Each 10 kV coil of an oil-cooled transformer is split at mid-height for its taps. This is the half below the break.

Datum: the coil's axis and the half's top face. Angles run anticlockwise from the tap changer's side.

- 182 turns at 16.7 V; 115.5 A, and 1,640 A for 2 s in a short circuit.
- Tap cables join 241.5 mm out: at 43°, 6.75 mm down (all turns); at 31°, 15 mm down (9 fewer); at 9°, 23.25 mm down (18 fewer).
- The star cable joins 226.5 mm out at 0°, 221.25 mm down.
- It is wound on eight upright strips, 45° apart, with heads 184 mm out. The one at −22.5° stands 12 mm further out, over a lead of the LV (400 V) coil inside. That coil is 172 mm in radius; the lead is 60 mm wide and 10 mm thick, under a 2 mm cover.
- Pressboard spacers 30 mm wide, threaded on the strips, hold the discs apart and carry the pressing. Crossovers and tails pass between them.
- The end ring is 252 mm down; keep 20 mm from it. The next coil's axis is 480 mm away; keep 25 mm between coils.
- Endways pressing: about 25 kN on the whole coil.
- 75 kV impulse; oil at up to 100 °C.
- 600 a year.

The taps have to leave from the top and the star cable from the bottom, all on the outside. Continuous discs allow that. The strip crosses to the next disc inside and outside in turn, so with an even number, 14, both ends come out at an outer turn.

The conductor is paper-covered copper strip, 13 x 2.6 mm. It carries 115.5 / 33.8 = 3.4 A/mm², and 49 A/mm² during the short circuit. It is hard-drawn to 170 MPa proof stress, against an estimated 80 MPa of bending, still to be tested.

Each disc is 13.5 mm high, with 3 mm between discs for oil. That makes 14 × 16.5 − 3 = 228 mm, and leaves 24 mm to the end ring.

The top two discs have 9 turns each, one tap step, and pressboard fills them out to the common depth of 42.5 mm. The tails leave the first disc's outer turn, the inner crossover and the second disc's outer turn. The middle one lies flat, to pass between the discs. The other 12 discs share 164 turns.

CAD program (CadQuery, mm):

```python
"""Lower HV winding. The half at the star point."""

from math import acos, atan, cos, hypot, sin
import cadquery as cq

DISCS = 14
DISC_H = 13.5
DISC_GAP = 3
DISC_PITCH = DISC_H + DISC_GAP
TUBE_T = 3
STRIP_T = 4
DOVETAIL_H = 5
LV_OUT = 172
FINISH_ANGLE = -22.5
MAIN_TUBE_R = LV_OUT + STRIP_T
HV_R, HV_OUT = MAIN_TUBE_R + TUBE_T + DOVETAIL_H, 226.5
CROSSOVER, TAIL_R = (3, 20), HV_OUT + 15
TAILS = ((1, 2, 4), (-1, 2, 9), (1, 1, 14), (-1, 1, 31), (1, 0, 37), (-1, 0, 43))
TAIL_ZS = (DISC_H / 2, DISC_H + DISC_GAP / 2, DISC_PITCH + DISC_H / 2)  # from the break: the first disc's outer turn, the inner crossover, the second disc's outer turn
BAR_T = 10
LEAD_W = 60
LEAD_EDGE_R = 3
LEAD_COVER_T = 2
NOSE_RISE = BAR_T + LEAD_COVER_T


def nosed_ring(inner, outer):
    """Section of what is wound over the LV coil: at one distance from the last turn and from the covered finish lead, its edges too."""
    x, y = LV_OUT + BAR_T - LEAD_EDGE_R, LEAD_W / 2 - LEAD_EDGE_R
    spread = atan(y / x) + acos((LV_OUT - LEAD_EDGE_R - LEAD_COVER_T) / hypot(x, y))

    def on_arc(center, radius, angle):
        return center[0] + radius * cos(angle), center[1] + radius * sin(angle)

    s = cq.Workplane("XY").transformed(rotate=(0, 0, FINISH_ANGLE))
    for r in (outer, inner):
        nose_r = r + NOSE_RISE - x
        s = (
            s.moveTo(*on_arc((0, 0), r, spread))
            .threePointArc((-r, 0), on_arc((0, 0), r, -spread))
            .lineTo(*on_arc((x, -y), nose_r, -spread))
            .threePointArc(on_arc((x, -y), nose_r, -spread / 2), (x + nose_r, -y))
            .lineTo(x + nose_r, y)
            .threePointArc(on_arc((x, y), nose_r, spread / 2), on_arc((x, y), nose_r, spread))
            .close()
        )
    return s


side = -1

angles = {discs: angle for half, discs, angle in TAILS if half == side}
crossings = (HV_OUT - CROSSOVER[0], HV_R + CROSSOVER[0])

disc = nosed_ring(HV_R, HV_OUT).extrude(DISC_H)
p = cq.Workplane("XY")
for k in range(DISCS):
    p = p.union(disc.translate((0, 0, side * (k * DISC_PITCH + DISC_H / 2) - DISC_H / 2)))

for k in range(1, DISCS):
    p = p.union(
        cq.Workplane("XY")
        .box(*CROSSOVER, DISC_GAP)
        .translate((crossings[k % 2], 0, side * (k * DISC_PITCH - DISC_GAP / 2)))
        .rotate((0, 0, 0), (0, 0, 1), angles[1])
    )

for discs, angle in angles.items():
    root = crossings[discs % 2]
    strip = (DISC_H, DISC_GAP) if discs % 2 else (DISC_GAP, DISC_H)  # the tail of the inner crossover comes out flat, between the two discs
    p = p.union(
        cq.Workplane("XY")
        .box(TAIL_R - root, *strip)
        .translate(((root + TAIL_R) / 2, 0, side * TAIL_ZS[discs]))
        .rotate((0, 0, 0), (0, 0, 1), angle)
    )

result = p
```
